The battery tray of a cargo drone rests above two round frame rails, at four points. This piece is the support at each point.

- Rail: 30 mm tube, 2.5 mm wall. Its axis is the datum.
- The tray's flat underside lies 25 mm above the axis.
- At two of the four points a flat camera bar is held under the rail, with its upper face 20 mm below the axis.
- Tray, support and camera bar must be held together at each point with one fastener no larger than M5. The rail may be drilled for it.
- Tightening must not crush the tube.
- Packs of 62 kg in total press on the four points. A 3 g landing makes that about 460 N each.
- The rail's ends are open during assembly.
- The piece must not slide along the rail or roll on it.
- Used outdoors; 200 a year.

Two flat seats and a round rail suggest a simple block with a hole. I mill it from 16 mm 6061-T6 plate, all in outline apart from one cross hole.

The block is 40 mm wide and reaches from 20 mm below the rail's axis to 25 mm above it, so its flats meet camera bar and tray directly. Corners have a 10 mm radius.

The 30.15 mm bore is a closed ring, slipped on from the rail's open end. One M5 bolt runs vertically through tray, block and rail, and through the camera bar where there is one. The bolt's clamping force passes down the ring's sides, 4.9 mm thick each, and not through the tube wall. The same bolt stops sliding and rolling.

The 460 N of a landing passes from the tray through the top of the block straight onto the rail, at 460 / (30 x 16) = 1 MPa. The sides carry only the bolt's force, and their thickness is there to keep the ring stiff under it.

That limits the torque to 1.5 N m above the nut's running torque, which gives about 1.5 / (0.2 x 0.005) = 1,500 N. Reckoned as an even ring, 4.9 mm thick and 17.5 mm in mean radius, the block then closes by 0.11 mm, within the bore's 0.15 mm of play. Beside the bolt hole it bends to 0.318 x 1,500 x 17.5 / (10.8 x 4.9² / 6) = 193 MPa, and 6061-T6 yields at about 275 MPa. The 5 N m usual for an M5 would bend the ring past yield and onto the tube.

The model, in OpenSCAD:

```openscad
// Tray saddle.

$fn = 96;

SNUG_5 = 5.2;  // hole in which an M5 screw locates
BOND = 0.15;  // play of a socket on a drawn tube
LEAD = 0.5;  // lead-in chamfer
RAIL_D = 30;
BEAM_H = 50;
SADDLE_T = 16;
SADDLE_W = 40;
CORNER_R = 10;
eps = 0.01;

module rounded_rectangle(w, h, r) {
    offset(r = r)
        square([w - 2 * r, h - 2 * r], center = true);
}

// Cone that opens a hole of diameter d at a face on z = 0
module lead_in(d) {
    translate([0, 0, -2 * LEAD])
        cylinder(h = 2 * LEAD + eps, r1 = d / 2 - LEAD, r2 = d / 2 + LEAD + eps);
}

// Hole along z through a plate of thickness t, with a lead-in at both ends
module bored(d, t) {
    cylinder(h = t + 2 * eps, d = d, center = true);
    for (side = [0, 1])
        mirror([0, 0, side])
            translate([0, 0, t / 2])
                lead_in(d);
}

difference() {
    rotate([90, 0, 90])
        linear_extrude(height = SADDLE_T, center = true)
            translate([0, (BEAM_H - SADDLE_W) / 4])
                rounded_rectangle(SADDLE_W, (BEAM_H + SADDLE_W) / 2, CORNER_R);

    rotate([0, 90, 0])
        bored(RAIL_D + BOND, SADDLE_T);

    cylinder(h = 2 * BEAM_H, d = SNUG_5, center = true);
}
```
